- Hood for the root of a humanoid's upper arm; it covers the block between the shoulder's roll joint and the arm's twist joint, and moves with that block.
- Datum: the shoulder's centre with the arm hanging; x outward, y back, z up, in mm.
- Block: outer face at x 22, with M3 threads at y ±13, z −41.5, reached only from outside.
- Roll joint, about y: a 72.5 diameter housing that reaches back to y 36 on either arm. In front, a pivot pin of 15.5 diameter runs on the same axis from the block, at y −29, to the cheek.
- Fork cheeks, which stand still as the arm rolls: inner faces at y ±36.
- Twist joint, about z, below the block: its turning ring, 64 diameter, has its top at z −46.5. A cable moves round it within a 73.2 diameter. A turning collar of 78 diameter has its top at z −58.
- Load: knocks only. Indoor use.
- One shape for both arms; it may be turned half a turn about z. Four a year.

The cheeks leave 72 mm between them, so the hood is 70 mm wide, with 1 mm of play on each side. It reaches from z 42 down to −55, 3 mm above the turning collar, and out to x 80. The inner side is open, so it slides on from outside.

Its 2 mm side walls would run into the roll housing. A round cut of 77 mm clears it by about 2 mm. Both walls have the cut, because the half turn for the other arm swaps front and rear; in front it also clears the pivot pin. A 74 mm cut in the floor lets the twist joint's cable pass.

Two columns of 8.5 mm carry the M3 × 8 screws from the outer wall to the block's face, with wells for a long key. Such deep wells in a thin box suit resin printing, and four a year pay for no mould. The top outer edge is bevelled, and a flat 40 mm boss marks the outside.

The columns are this slim because the twist joint's turning ring runs close below them. Columns of 9.5 mm would reach down to z −46.25, only 0.25 mm above it. The screws have 0.2 mm of play in their holes, so with a little print error the ring would rub. At 8.5 mm the columns end at z −45.75: that leaves 0.75 mm over the ring, and 1 mm of wall round the wells.

CAD program (build123d, mm):

```python
"""Shoulder cap. The dark hood on the upper arm's root, between the fork's cheeks."""

import math
from dataclasses import dataclass, replace
from build123d import *

WALL = 2
X = Vector(1, 0, 0)
Y = Vector(0, 1, 0)


def frame(origin, z_dir, x_dir=None):
    """A place whose z points along z_dir."""
    return Plane(origin, x_dir or (Y if abs(Vector(z_dir).X) > 0.9 else X), z_dir).location


def side_view(x):
    """Sketch plane for (y, z); it extrudes toward +x."""
    return Plane.YZ.offset(x)


def front_view(y):
    """Sketch plane for (x, z); it extrudes toward -y."""
    return Plane.XZ.offset(-y)


def top_view(z):
    """Sketch plane for (x, y); it extrudes toward +z."""
    return Plane.XY.offset(z)


def grid(us, vs):
    return [(u, v) for u in us for v in vs]


def outline(*corners):
    """A face through corners (u, v) or (u, v, radius)."""
    if sum(a[0] * b[1] - a[1] * b[0] for a, b in zip(corners, corners[1:] + corners[:1])) < 0:
        corners = corners[::-1]
    path = []
    for before, corner, after in zip(corners[-1:] + corners[:-1], corners, corners[1:] + corners[:1]):
        at = Vector(*corner[:2])
        if len(corner) < 3 or not corner[2]:
            path.append((at, None, at))
            continue
        back, on = (Vector(*before[:2]) - at).normalized(), (Vector(*after[:2]) - at).normalized()
        half = math.acos(back.dot(on)) / 2
        reach = corner[2] / math.tan(half)
        path.append((at + back * reach, at + (back + on).normalized() * (corner[2] / math.sin(half) - corner[2]), at + on * reach))
    edges = []
    for (start, mid, end), (following, _, _) in zip(path, path[1:] + path[:1]):
        if mid is not None:
            edges.append(Edge.make_three_point_arc(start, mid, end))
        if (following - end).length > 1e-6:
            edges.append(Edge.make_line(end, following))
    return Face(Wire(edges))


def disc(diameter, u=0, v=0):
    return Face(Wire.make_circle(diameter / 2, Plane((u, v, 0))))


def half_section(*corners):
    """The face to revolve, through corners (diameter, z) or (diameter, z, chamfer)."""
    spots, points = [Vector(c[0] / 2, 0, c[1]) for c in corners], []
    for k, (corner, at) in enumerate(zip(corners, spots)):
        near = spots[k - 1], spots[(k + 1) % len(spots)]
        points += [at + (n - at).normalized() * corner[2] for n in near] if len(corner) > 2 else [at]
    return Face(Wire.make_polygon(points))


def pad(plane, amount, *faces, mode=Mode.ADD):
    """Extrudes sketches from a plane, in the part that is being built."""
    extrude([plane * face for face in faces], amount=amount, dir=plane.z_dir, mode=mode)


def pocket(plane, amount, *faces):
    pad(plane, amount, *faces, mode=Mode.SUBTRACT)


def turned(*corners):
    return Solid.revolve(half_section(*corners), 360, Axis.Z)


CLEARANCE = {2: 2.4, 2.5: 2.9, 2.9: 3.4, 3: 3.4, 4: 4.5, 5: 5.5, 6: 6.6}
CAP_HEAD = {2: 3.8, 2.5: 4.5, 3: 5.5, 4: 7, 5: 8.5, 6: 10}


@dataclass(frozen=True)
class Screws:
    """A pattern of screws: each place is under a head, and grip is the length that passes freely."""
    kind: str
    d: float
    length: float
    grip: float
    places: tuple
    sink: float = 0

    @property
    def name(self):
        return f"{self.kind} {'' if self.kind == 'Tapping screw' else 'M'}{self.d}x{self.length}"

    def moved(self, place):
        return replace(self, places=tuple(place * p for p in self.places))


def screws(d, length, grip, plane, points, way=1, kind="Cap screw", sink=0):
    """Screws with their heads on a sketch plane; way is 1 if the heads lie on the side toward which it extrudes."""
    return Screws(kind, d, length, grip, tuple(frame(plane.from_local_coords(p), plane.z_dir * way, plane.x_dir) for p in points), sink)


def clearance_holes(*patterns):
    for s in patterns:
        free, head = CLEARANCE[s.d], CAP_HEAD.get(s.d, 5.5) + 1
        if s.kind == "Sunk screw":
            mouth = [(0, s.sink), (2.24 * s.d + 2 * s.sink, s.sink), (free, (free - 2.24 * s.d) / 2)]
        else:
            mouth = [(0, s.sink), (head, s.sink), (head, 0), (free, 0)] if s.sink else [(0, 0), (free, 0)]
        hole = turned(*mouth, (free, -s.grip), (0, -s.grip))
        add([place * hole for place in s.places], mode=Mode.SUBTRACT)


def prism(plane, amount, face):
    return Solid.extrude(plane * face, plane.z_dir * amount)


def posts(*patterns, diameter=10.5):
    """The columns by which a cover stands on its frame."""
    return [p * turned((0, -s.grip), (diameter, -s.grip), (diameter, s.sink + 1), (0, s.sink + 1)) for s in patterns for p in s.places]


def cover_screws(plane, points, way, sink):
    """M3 screws down in a cover's posts; the plane is the frame's face."""
    return screws(3, 8, 3, plane.offset(3 * way), points, way, sink=sink)


FORK_Y = 36
CAP_SCREWS = cover_screws(side_view(22), grid((-13, 13), [-41.5]), 1, 56)
CAP_BOSS_D = 40
CAP_BOSS_HEIGHT = 4

shape = lambda i: outline((-5 * i, 42 - i), (62 - 0.4 * i, 42 - i), (80 - i, 24 - 0.4 * i), (80 - i, i - 55), (-5 * i, i - 55))
with BuildPart() as cap:
    pad(front_view(FORK_Y - 1), 2 * FORK_Y - 2, shape(0))
    add(prism(front_view(FORK_Y - 1 - WALL), 2 * (FORK_Y - 1 - WALL), shape(WALL)) - posts(CAP_SCREWS, diameter=8.5), mode=Mode.SUBTRACT)  # slim, to clear the twist joint's ring
    add(frame((80, 0, 0), X) * turned((0, 0), (CAP_BOSS_D, 0), (CAP_BOSS_D, CAP_BOSS_HEIGHT, 3), (0, CAP_BOSS_HEIGHT)))
    for y in (FORK_Y, 1 + WALL - FORK_Y + 0.5):
        pocket(front_view(y), WALL + 1.5, disc(77))
    pocket(top_view(-56), 9, disc(74))
    clearance_holes(CAP_SCREWS)

result = cap.part
```
